Each folding arm of a spraying drone has an electric harness running through it. Slack for folding is stored on the outer side of the hinge. On the inner side the harness must be held, so that repeated folding doesn't draw it out of the frame or push the slack back in.

- The harness is round, sleeved and 12 mm across.
- It runs along the middle of an aluminium tube with a 35 mm bore.
- The grip may take up the tube from 8 to 25 mm inside its open end.
- Folding moves about 27 mm of harness on the other side of the hinge.
- No holes in the tube for this, and no sharp edge against the sleeve.
- Vibration and damp.
- Six per machine, 1,200 a year.

Since the tube may not be drilled, the grip has to hold by friction, both on the tube and on the harness. A plain rubber disc does both. It is 35.8 mm across for the 35 mm bore, and its hole is 11.2 mm for the 12 mm harness, so it is squeezed by 0.4 mm all round at each face.

It is 5 mm thick, which fits well within the room given. The disc also keeps the harness centred and off the tube's cut end. I use NBR sheet and die-cut it: the shape is flat, and 1,200 a year need only a simple cutting die. The pull it holds should be tried on a folding arm.

The part in build123d (millimetres):

```python
"""Inner cord grip."""

from build123d import *

TUBE_D = 40
INNER_TUBE_WALL = 2.5
HARNESS_D = 12
GRIP_T = 5
GRIP_PRESS = 0.8
CLINCH_HOLE = 5.4


def along(at, way):
    """A place whose z points the given way."""
    return Plane(at, z_dir=way).location


def bore(at, way, d, depth, mode=Mode.SUBTRACT):
    """A round hole (or, added, a round boss) in the part being built, from a point the given way."""
    add(along(at, way) * Solid.make_cylinder(d / 2, depth), mode=mode)


def grip_outline(wall, held):
    """A disc that is pressed into a tube, with a hole that grips what it holds."""
    with BuildSketch() as outline:
        Circle((TUBE_D + GRIP_PRESS) / 2 - wall)
        Circle((held - GRIP_PRESS) / 2, mode=Mode.SUBTRACT)
    return outline.sketch


outline = grip_outline(INNER_TUBE_WALL, HARNESS_D)
thickness = GRIP_T
clinched = ()

with BuildPart() as piece:
    extrude(outline, amount=thickness, dir=(0, 0, 1))
    for x, y in clinched:
        bore((x, y, 0), (0, 0, 1), CLINCH_HOLE, thickness)

result = piece.part
```
